A robot's column must turn 5° past half a turn each way, and then stop. Design the swinging dog on the base that allows this. Sizes are from the pivot's axis, which is horizontal and points outwards.

- Pivot: a greased 70 mm pin, with 52 mm between its collar and its retainer.
- A vertical 60 mm pin under the column comes round from either side, square to the pivot. Its lower end passes 129 mm above the axis, and the column's underside is 183 mm above it.
- The column's pin must run 24 mm past the axis before the dog meets a soft buffer.
- Ring buffers of 80 mm stand on both sides, 115 mm below the axis, with faces 110 mm out. The steel anvils inside them have 40 mm faces 118 mm out. Both lean back 1.2° with the cast lugs they stand on.
- Push at the head: 96 kN.
- It must right itself by its own weight, with no spring.
- 800 a year.

The dog works as a lever: the column's pin pushes the head over until the tail lands on an anvil. Its lower flanks are cut so that after a 39.5° swing they lean back 1.2°, as the anvils do, and land flat. Flanks that landed upright would strike the anvils' lower edges, with about 0.8 mm open at the top. A flank meets its buffer's upper edge after 32.4°, when the column's pin is about 25 mm past the axis; a swing of 39° would leave nothing to spare on the 24 mm.

The head widens from 42 to 80 mm towards its top. Tipped right over, its flank then stands within 15° of upright, and the pin can't ride over it. The top is 176 mm above the axis, and its corners pass 4 mm under the column as it swings.

Two wings beside the pivot put the centre of its 14.4 kg about 21 mm below the axis, so it swings back upright. They reach 126 mm from the axis, and miss the buffers by 7 mm.

S355 plate of 50.8 mm fills the pin's 52 mm with 1.2 mm of play. The outline is flame-cut, as only the 70.1 mm bore needs accuracy, and that is bored afterwards. Corners are rounded by 6 mm.

The model, in CadQuery:

```python
"""Stop dog. Hangs upright by its tail; the column's pin tips it against a buffer, so the column goes beyond half a turn each way.
Drawn lying flat: z runs outwards along the pivot's axis, from the dog's inner face, and y is up.
The weight of its wings swings it back on its greased pivot, so that the pin finds its head when it comes round from the other side.

The drive's peak puts 96 kN on the head and 129 kN on the anvil: about 170 MPa in the head's neck, half the plate's yield, and about 120 MPa in the anvil, which is struck flat.
The controller's limits brake the axes first; a crash at full speed bends the stops, which are then renewed."""

from math import cos, radians, sin, tan
import cadquery as cq


def polar(r, angle, about=(0, 0)):
    return (about[0] + r * cos(radians(angle)), about[1] + r * sin(radians(angle)))


PILOT_PLAY = 0.1
DOG_T = 50.8
DOG_PIN_D = 70
DOG_SOLID = 39.5
DOG_LUG_Y = 150
DOG_LUG_DRAFT = 1.2  # the cast lugs lean back so far, and the anvils with them
DOG_LEVER = 115
ANVIL_H = 32
DOG_WING_R, DOG_WING_ANGLES = 126, (-45, -15)  # its two wings swing just inside the buffers
LEAD_IN = 0.8

DOG_TAIL = [
    polar(up - DOG_LEVER, 90 - DOG_SOLID, about=polar(DOG_LUG_Y - ANVIL_H + up * tan(radians(DOG_LUG_DRAFT)), -DOG_SOLID))
    for up in (-22, 60)
]  # lands flat on its leaning anvil
DOG_FLANK = [*DOG_TAIL, *(polar(DOG_WING_R, a) for a in DOG_WING_ANGLES), (65, 0), (21, 135), (40, 176)]
DOG_BORE = DOG_PIN_D + PILOT_PLAY

result = (
    cq.Workplane("XY")
    .polyline([*DOG_FLANK, *((-x, y) for x, y in reversed(DOG_FLANK))])
    .close()
    .extrude(DOG_T)
    .edges("|Z")
    .fillet(6)
    # pivot
    .faces(">Z")
    .workplane(origin=(0, 0, 0))
    .cskHole(DOG_BORE, DOG_BORE + 2 * LEAD_IN, 90)
)
```
